Solar modules lie in a grid on a satellite's aluminium panels. Where three or four corners meet, one small connector must join them.
- Modules are 86 × 94 mm, with 4 mm gaps. The crossing of two gaps is the datum.
- Each corner has a solder terminal on top. All that meet at a crossing have the same sign.
- Current: up to 0.6 A.
- From −30 to 80 °C the aluminium grows more than the silicon, so each gap changes by about 0.2 mm, some 16 times a day for six months.
- It must lie flat and shade little.
- 118 a year.

A straight strip soldered across a 4 mm gap would have to stretch by 0.2 / 4 = 5% on every orbit and would soon crack. The connector must bend instead.

I cut it from 0.2 mm copper foil, 22 mm square, with a 9 mm pad over each corner. Between neighbouring pads the foil narrows to a hairpin: two legs 0.8 mm wide and about 8 mm long, which run in toward the crossing and back. As the gap moves, the legs flex sideways, at a strain of about 0.4%. Each hairpin lies wholly over its gap, clear of the modules, so solder can't lock it.

Where only three corners meet, at 40 of a year's 118 crossings, a whole tab has a pad too many. With no module under it, the fourth pad would hang live on two soft hairpins, at some crossings only 1 mm above the aluminium panel, and the launch could shake it into contact. There, the fitter snips that pad off with its two hairpins before soldering the tab. This takes two cuts, each through a neck 0.8 mm wide, flush with a pad that stays; the other two hairpins still join the three corners. So one form serves every crossing.

The leg's section is 0.16 mm², so 0.6 A makes 3.8 A/mm², which so short a leg can carry into its pads. The middle is cut out, which leaves the four hairpins free of each other. A laser cuts slits this fine without a stamping die, which 118 a year wouldn't repay.

CAD program (build123d, mm):

```python
"""Cross tab. Joins the corner terminals, all of one sign, of the modules that meet under it.

Where only three meet, the spare pad is snipped off with its two hairpins before soldering."""

from build123d import *

MODULE_GAP = 4
TAB = 22
TAB_T = 0.2
TAB_LEG = 0.8
SIDES = (-1, 1)
width = TAB
loops = [(MODULE_GAP / 2, TAB / 2, turn) for turn in range(0, 360, 90)]

with BuildPart() as part:
    with BuildSketch():
        RectangleRounded(width, TAB, 1)
        for start, end, turn in loops:
            with Locations(Rot(0, 0, turn)):
                with Locations((start - MODULE_GAP / 2, 0)):
                    Rectangle(MODULE_GAP, MODULE_GAP, mode=Mode.SUBTRACT)
                with Locations(*[(start, k * (MODULE_GAP - TAB_LEG) / 2) for k in SIDES]):
                    Rectangle(end - start - TAB_LEG, TAB_LEG, align=(Align.MIN, Align.CENTER), mode=Mode.SUBTRACT)
                with Locations((start + TAB_LEG, 0)):
                    Rectangle(end - start, MODULE_GAP - 4 * TAB_LEG, align=(Align.MIN, Align.CENTER), mode=Mode.SUBTRACT)
    extrude(amount=TAB_T)

result = part.part
```
